This is the rotating cap of a small outrunner motor, joining magnet ring, shaft and propeller. Heights are from the motor's mounting face, in mm.

- A steel ring, 27.9 outside and 26.1 inside, ends at height 11.5 and is bonded on.
- Fourteen magnets, each spanning 21 degrees, line the ring up to height 10.5. They need even spacing during bonding.
- The stator is 22 across. Its windings reach height 11.7 and need cooling air.
- The shaft has a 5.53 seat for a press fit and a 7.5 collar whose upper face is at 12.5.
- The propeller sits at 17.2 and is clamped against the cap by a nut. Beyond 17 radius its blades dip to about 16.4.
- Peak torque is 0.125 N m, at up to 27,000 rpm.
- Quantity: 8,000 a year.

Concentricity matters most at 27,000 rpm, so the bell is turned from 6061-T6 bar, then milled for its openings.

A 26.08 mm spigot centres the steel ring. Below it, fourteen fingers about 1 mm wide leave seats of 21.4 degrees, which space the magnets while the adhesive sets.

The roof is 2.3 mm thick and clears the windings by 2.5 mm. Nine openings through its edge leave radial fins 1.8 mm wide, which draw air through the motor. A continuous band under the fins ties them together. The top face ends at 16.5, and a 12 mm seat rises to 17.2 for the propeller.

A 9 mm boss lengthens the shaft's bore to 4.7 mm and holds the shaft square. The collar bears on its end, so the nut clamps propeller, bell and collar together. The 0.03 mm press gives about 300 MPa of hoop stress in the boss, above 6061's 276 MPa yield. I treat it as a single-use fit.

CAD program (CadQuery, mm):

```python
"""Bell."""

import math
import cadquery as cq

BELL_D = 27.9
LEAD_IN = 0.3
STATOR_D = 22
RING_Z, RING_H, RING_ID = 4.8, 6.7, 26.1
POLES = 14
MAGNET_ARC = 21
BELL_Z = RING_Z + RING_H
SPIGOT_H, BELL_ID, BELL_ROOF = 1, 24.4, 14.2
FINGER_H, MAGNET_SEAT_ARC = 1.5, MAGNET_ARC + 0.4  # fingers on the spigot space the magnets
SPIGOT_D, BELL_BOTTOM = RING_ID - 0.02, BELL_Z - SPIGOT_H - FINGER_H
BELL_TOP, SEAT_Z, SEAT_D = 16.5, 17.2, 12
FINS, FIN_W, FIN_CHAMFER, VENT_Z, VENT_ID, VENT_R = 9, 1.8, 2, 12.3, 21.6, 1.3
HUB_BORE = 5.5
BOSS_D = 9
BOSS_Z = 12.5


def polar(r, angle):
    return r * math.cos(math.radians(angle)), r * math.sin(math.radians(angle))


def turned(profile):
    """A solid of revolution about z through (diameter, z)."""
    return (
        cq.Workplane("XZ")
        .polyline([(d / 2, z) for d, z in profile])
        .close()
        .revolve(360, (0, 0, 0), (0, 1, 0))
    )


def bell_vent():
    """The opening between two fins, toward +x."""
    apex = FIN_W / 2 / math.sin(math.pi / FINS)
    x, y = polar(BELL_D / 2 + 2, 180 / FINS)
    plane = cq.Workplane("XY", origin=(0, 0, VENT_Z))
    height = SEAT_Z - VENT_Z
    return (
        plane.polyline([(apex, 0), (apex + x, -y), (apex + x, y)])
        .close()
        .extrude(height)
        .cut(plane.circle(VENT_ID / 2).extrude(height))
        .edges("|Z")
        .edges("<X")
        .fillet(VENT_R)
    )


bell = turned([(BELL_ID, BELL_BOTTOM), (SPIGOT_D - 2 * LEAD_IN, BELL_BOTTOM), (SPIGOT_D, BELL_BOTTOM + LEAD_IN), (SPIGOT_D, BELL_Z), (BELL_D, BELL_Z),
               (BELL_D, BELL_TOP - FIN_CHAMFER), (BELL_D - 2 * FIN_CHAMFER, BELL_TOP), (SEAT_D, BELL_TOP), (SEAT_D, SEAT_Z),
               (HUB_BORE, SEAT_Z), (HUB_BORE, BOSS_Z + LEAD_IN), (HUB_BORE + 2 * LEAD_IN, BOSS_Z), (BOSS_D, BOSS_Z), (BOSS_D, BELL_ROOF), (BELL_ID, BELL_ROOF)])

vent = bell_vent()
for i in range(FINS):
    bell = bell.cut(vent.rotate((0, 0, 0), (0, 0, 1), (i + 0.5) * 360 / FINS))

# a seat for each magnet
seat = (
    cq.Workplane("XY", origin=(0, 0, BELL_BOTTOM))
    .polyline([polar(r, side * MAGNET_SEAT_ARC / 2) for r, side in ((STATOR_D / 2, -1), (BELL_D / 2, -1), (BELL_D / 2, 1), (STATOR_D / 2, 1))])
    .close()
    .extrude(FINGER_H)
)
for i in range(POLES):
    bell = bell.cut(seat.rotate((0, 0, 0), (0, 0, 1), MAGNET_ARC / 2 + i * 360 / POLES))

result = bell
```
